- The hollow body of a float that works an air vent; a separate top is welded on to close it.
- Datum: centre of the chamber's floor, z up.
- Chamber: 25 mm bore. A 16 mm hole in the floor brings air and water and must stay open when the float rests there.
- Travel: 4.5 mm upward, guided by the chamber.
- Top: PP, meets the body at z = 29.5 with a 23 mm flange. It plugs in with a 16.3 mm welding step that ends 2.2 mm below the joint, then a 15.7 mm skirt that tapers to 15.2 mm at its end, 24 mm below it. It weighs 3.7 g and displaces 0.9 cm³.
- Body and top together: at least 9 g, and a mean density under 0.9 g/cm³.
- Water with glycol, 110 °C for short times, 4.5 bar outside.
- 100,000 a year.

PP is lighter than water and welds to a top of the same material. A solid lump this thick would sink and void in the mould, so the body is a cup with 3.5 mm walls. It weighs about 6.2 g. With the top that makes 9.9 g in 12.9 cm³, or 0.77 g/cm³.

The cup is 23 mm across. Six ribs reach 24.1 mm and guide it with 0.45 mm of play; air and water pass between them. A groove 1.5 mm deep across the bottom keeps the hole in the floor connected when the float is down.

The mouth is made for ultrasonic welding. The 16 mm bore is 0.3 mm smaller than the top's step and melts as the step is driven in. A wider ring, 0.8 mm deep, catches the flash.

It is moulded with the parting at the rim, and the gate is kept away from the weld.

The model, in FreeCAD:

```python
"""Float."""

from math import cos, radians, sin, tan

import FreeCAD as App
import Part
from FreeCAD import Vector

DRAFT = tan(radians(0.6))  # of the mouldings
CHAMBER_D = 25
FLOAT_D = 23
FLOAT_H = 29.5
FLOAT_WALL = 3.5
FLOAT_RIBS, FLOAT_PLAY = 6, 0.45  # play at each guide rib; hot, the float grows by a third of it
WELD_L = 1.4
FLASH_TRAP = 0.8

r, lean, guide = FLOAT_D / 2, DRAFT * FLOAT_H, CHAMBER_D / 2 - FLOAT_PLAY
bore, trap = r - FLOAT_WALL, FLOAT_H - FLASH_TRAP


def edges_at(shape, z):
    return [e for e in shape.Edges if abs(e.CenterOfMass.z - z) < 1e-4]


profile = [(0, 0), (r - lean, 0), (r, FLOAT_H), (bore + FLASH_TRAP, FLOAT_H), (bore + FLASH_TRAP, trap), (bore, trap), (bore, trap - WELD_L),
           (bore - lean, FLOAT_WALL), (0, FLOAT_WALL), (0, 0)]
body = Part.Face(Part.makePolygon([Vector(x, 0, z) for x, z in profile])).revolve(Vector(0, 0, 0), Vector(0, 0, 1), 360)
body = body.makeFillet(1, edges_at(body, 0))
body = body.makeFillet(1.5, edges_at(body, FLOAT_WALL))

# guide ribs, between which air and water pass
rib_l = FLOAT_H - 2
ribs = []
for i in range(FLOAT_RIBS):
    a = radians(30 + i * 360 / FLOAT_RIBS)
    top = Vector((guide - 1.3) * cos(a), (guide - 1.3) * sin(a), FLOAT_H)
    ribs.append(Part.makeCone(1.3, 1.3 - rib_l * DRAFT, rib_l, top, Vector(0, 0, -1)))

# keeps the hole in the chamber's floor open when the float rests there
channel = Part.makeCylinder(2.5, FLOAT_D + 2, Vector(-FLOAT_D / 2 - 1, 0, -1), Vector(1, 0, 0))

result = body.multiFuse(ribs).cut(channel).removeSplitter()
Part.show(result)
```
